- Hangs a stylus arm from a thin leaf pivot in a roughness pickup, and swings with it.
- Datum, mm: the arm's axis, under the screw that holds the leaf; x rearward, z up.
- Arm: tube ⌀1, with a ⌀0.4 cross hole at x −1.4 for a ⌀0.38 x 2 pin entered from below. The pin fixes the arm's angle and position.
- Leaf: 3.2 wide, underside at z 3.9, free from x 2 rearward. It lies under a 0.5 thick clamp and an M1.6 x 3 screw, and must stay square to the arm.
- Room: a fork 5.0 wide, inside a bore ⌀8.7 whose axis is at z 3.1; a fixed face at x −2.5. It swings about 0.6° each way.
- The stylus presses with under 4 mN, so moving mass counts.
- 1,500 a year.

With so little stylus force, the moving parts must be light. In 6061 this block weighs about 0.14 g; steel would nearly triple that. It is milled from a larger block that serves as a handle until it is sawn off.

It is 4 mm long, so it ends where the leaf becomes free, and 4.2 mm wide, with 0.4 mm each side in the fork. Below z 3.1 the flanks taper to 1.8 mm at the bottom, because square corners would hit the round bore. The tapered ones clear it by about 0.25 mm.

A groove in the top, 3.22 mm wide and 0.4 mm deep, holds leaf and clamp square while the screw is tightened. The M1.6 thread runs 3.2 mm down from the groove, more than the screw needs.

The arm is bonded in a ⌀1.05 bore. The ⌀0.4 hole for its pin is drilled 2 mm up from below, through the arm's bore.

CAD program (OpenSCAD, mm):

```openscad
// Rocker. Its origin lies on the stylus arm's axis, under its screw.

$fn = 96;
eps = 0.01;

TUBE_Z = -3.1;
LEVER_D = 1;
// hangs the arm on the pivot leaf
ROCKER_X = 5;
ROCKER_L = 4;
ROCKER_W = 4.2;
ROCKER_KEEL = 0.9;
ROCKER_THREAD = 3.2;
ROCKER_PIN_X = 5.6;
ROCKER_PIN_L = 2;
CROSS_HOLE = 0.4;  // for stylus and pin; the arm's two are drilled in one jig
FLAT_Z = 1.2;
PIVOT_W = 3.2;
// grooves in frame and rocker keep it in line, and keep its clamps from turning
PIVOT_Z = 0.8;
PIVOT_SEAT_W = PIVOT_W + 0.02;
BOND = 0.05;  // a drilled hole is so much larger than what is bonded in it
FINE = 1.6;
COARSE = 0.35;  // ISO 261 pitch for FINE

seat = PIVOT_Z - TUBE_Z;
top = FLAT_Z - TUBE_Z;

// A blind hole that ends in the drill's point.
module drilled(d, depth) {
    rotate_extrude()
        polygon([
            [0, -eps], [d / 2, -eps],
            [d / 2, depth], [0, depth + d / 2 / tan(59)]
        ]);
}

module rocker_section() {
    half = ROCKER_W / 2;
    keel = ROCKER_KEEL;
    // it tapers to clear the cover
    polygon([
        [keel, -keel], [half, -TUBE_Z], [half, top],
        [-half, top], [-half, -TUBE_Z], [-keel, -keel]
    ]);
}

module rocker() {
    difference() {
        rotate([90, 0, 90])
            linear_extrude(ROCKER_L, center = true)
                rocker_section();

        // groove for the pivot leaf
        translate([-ROCKER_L / 2 - eps, -PIVOT_SEAT_W / 2, seat])
            cube([ROCKER_L + 2 * eps, PIVOT_SEAT_W, top - seat + eps]);

        // stylus arm
        rotate([0, 90, 0])
            cylinder(d = LEVER_D + BOND, h = ROCKER_L + 2 * eps, center = true);

        // screw: core hole and thread
        cylinder(d = FINE - COARSE, h = seat);
        translate([0, 0, seat - ROCKER_THREAD])
            cylinder(d = FINE, h = ROCKER_THREAD + eps);

        // pin
        translate([ROCKER_PIN_X - ROCKER_X - ROCKER_L / 2, 0, -ROCKER_KEEL])
            drilled(CROSS_HOLE, ROCKER_PIN_L);
    }
}

rocker();
```
